Two motor drivers in a sealed steel control box lose 45 W each at full power. They sit on an 8 mm aluminium plate on the box's floor, which can be tapped. I want a cooler under the floor to pass that heat to the air at up to 30 °C, with the drivers staying below 75 °C.

Datum is the middle of the floor, x along the machine. The drivers are centred at x 19, y ±88, and each covers 120 × 72 mm. The floor is 2 mm thick. Below it, the box's brackets leave 200 mm between them, and a cross tube passes 25 mm under the floor, from x 26 to 86. An aerial hangs behind, its front edge at x -63; the floor ends at x 104. The cooler has to press flat against the floor, be fitted from below with a hex key before the box is set on its brackets, and survive mud and hosing. 200 a year.

With no fan in the mud, only surface helps. A finned extrusion in 6063-T6, 182.4 mm wide and 150 mm long, has about 0.12 m² of surface, against 0.027 m² for the bare floor beneath it. I estimate 0.45 K/W for plate, cooler and box together, so 90 W make 40 K; that is to be tested.

The base is 4 mm thick and the fins 19 mm high, 23 mm in all, which leaves 2 mm above the cross tube. The fins are 2.4 mm thick on a 10 mm pitch, wide enough to hose out.

Six M4 screws pull it up through the floor into the plate, three in a row under each driver. One fin is left out at each row, which gives a lane 17.6 mm wide for the screw heads and the key. So the bar is only sawn to length, drilled with six 4.5 mm holes and black anodised.

The model, in CadQuery:

```python
"""Heat sink. x runs across the machine, y up and z along it; the origin lies on the floor's underside, at the brief's x 17."""

import cadquery as cq

SIDES = (-1, 1)  # right, left
SINK_X, SINK_L, SINK_BASE, FIN_H, FIN_T, FIN_PITCH, FINS = 17, 150, 4, 19, 2.4, 10, 19  # under the floor, between the brackets
SINK_LANE = 7 * FIN_PITCH  # a fin is left out under each driver, for the screws
SINK_SCREWS = [(SINK_X + x, way * SINK_LANE) for x in (-50, 0, 50) for way in SIDES]


def sink_body():
    """Its back lies on y = 0, and its fins point to -y."""
    places = [(k - (FINS - 1) / 2) * FIN_PITCH for k in range(FINS)]
    return (
        cq.Workplane("XY", origin=(0, -SINK_BASE, 0))
        .box(2 * places[-1] + FIN_T, SINK_BASE, SINK_L, centered=(True, False, True))
        .pushPoints([(x, -FIN_H / 2) for x in places if abs(x) != SINK_LANE])
        .box(FIN_T, FIN_H, SINK_L)
        .edges("|Z")
        .fillet(1)
    )


screw_holes = (
    cq.Workplane("XZ")
    .pushPoints([(y, x - SINK_X) for x, y in SINK_SCREWS])
    .circle(2.25)
    .extrude(SINK_BASE)
)
sink = sink_body().cut(screw_holes)

result = sink
```
